One beam joins a robot's body to its front caster.

- Datum: middle of the beam's rear lower edge; distances run forward along the beam, which climbs at 12°.
- A wooden riser, 72 mm wide and 16 mm deep, stands on its rear end. Four 3 mm wood screws come up from below, 8 mm forward, at 11 and 28 mm to each side.
- The caster hangs from a knurled steel insert, 10.6 mm across and 11 mm long. Its axis must be plumb, and it crosses a plane 10 mm above the datum 153 mm forward and 21 mm to the right.
- The caster wheel touches the floor 12 mm from that axis, in any direction, with up to 40 N.
- Dry room. The shop is at home with wood.
- Quantity: one.

The worst bending is at the riser's front edge, with the caster turned forward: 40 N × 144 mm = 5.8 N m. A board 71 mm wide and 10 mm thick has a section modulus of 1,180 mm³ there, so it sees about 5 MPa. Plywood bears that easily, and its crossed plies resist splitting round a pressed insert better than solid wood.

The outline is routed. The left front corner carries nothing, so I cut it back: the beam is 173 mm long on the right and 133 mm on the left. About 4 mm of wood is left between the insert's hole and the right edge, the thinnest place in the piece.

The 10.5 mm hole is drilled 12° off square, so the caster's axis comes out plumb. The four screw holes are 3.2 mm, countersunk to 6 mm below so the heads lie flush.

The part in build123d (millimetres):

```python
"""Nose."""

from math import cos, radians, sin
from build123d import *

CUT = Mode.SUBTRACT
NOSE_RAKE = 12
WOOD_CLEAR = 3.2
WOOD_HEAD = 6
NOSE_AT = (0, -103, 25)
NOSE_W, NOSE_T, NOSE_TIP, NOSE_KNEE = 72, 10, (-30, -173), (32, -133)
RISER_T = 16
NOSE_SCREWS_X = (-28, -11, 11, 28)
STEM_AT = (-21, -251)
INSERT_HOLE = 10.5


def nose_y(y, z):
    """Where the plumb line at y crosses the nose, z above its underside."""
    return (y - NOSE_AT[1] - z * sin(radians(NOSE_RAKE))) / cos(radians(NOSE_RAKE))


def profile(points, plane=Plane.XZ):
    with BuildSketch(plane) as outline:
        Polygon(*points, align=None)
    return outline.sketch


def turned(points):
    with BuildPart() as piece:
        revolve(profile(points), Axis.Z)
    return piece.part


def drilled(d, depth, countersink=0):
    """A drilled hole from z = 0 down, with its point."""
    mouth = [(countersink / 2, 2), (countersink / 2, 0), (d / 2, (d - countersink) / 2)] if countersink else [(d / 2, 2)]
    return turned([(0, 2), *mouth, (d / 2, -depth), (0, -depth - 0.3 * d)])


NOSE_OUTLINE = ((NOSE_W / 2, 0), (-NOSE_W / 2, 0), NOSE_TIP, NOSE_KNEE)
INSERT_PLACE = Location((STEM_AT[0], nose_y(STEM_AT[1], NOSE_T), NOSE_T), (NOSE_RAKE, 0, 0))
NOSE_SCREWS = [Location((x, -RISER_T / 2, 0), (180, 0, 0)) for x in NOSE_SCREWS_X]

with BuildPart() as nose:
    extrude(profile(NOSE_OUTLINE, Plane.XY), NOSE_T, dir=(0, 0, 1))
    add(drilled(INSERT_HOLE, 2 * NOSE_T).moved(INSERT_PLACE), mode=CUT)
    for place in NOSE_SCREWS:
        add(drilled(WOOD_CLEAR, NOSE_T, WOOD_HEAD).moved(place), mode=CUT)

result = nose.part
```
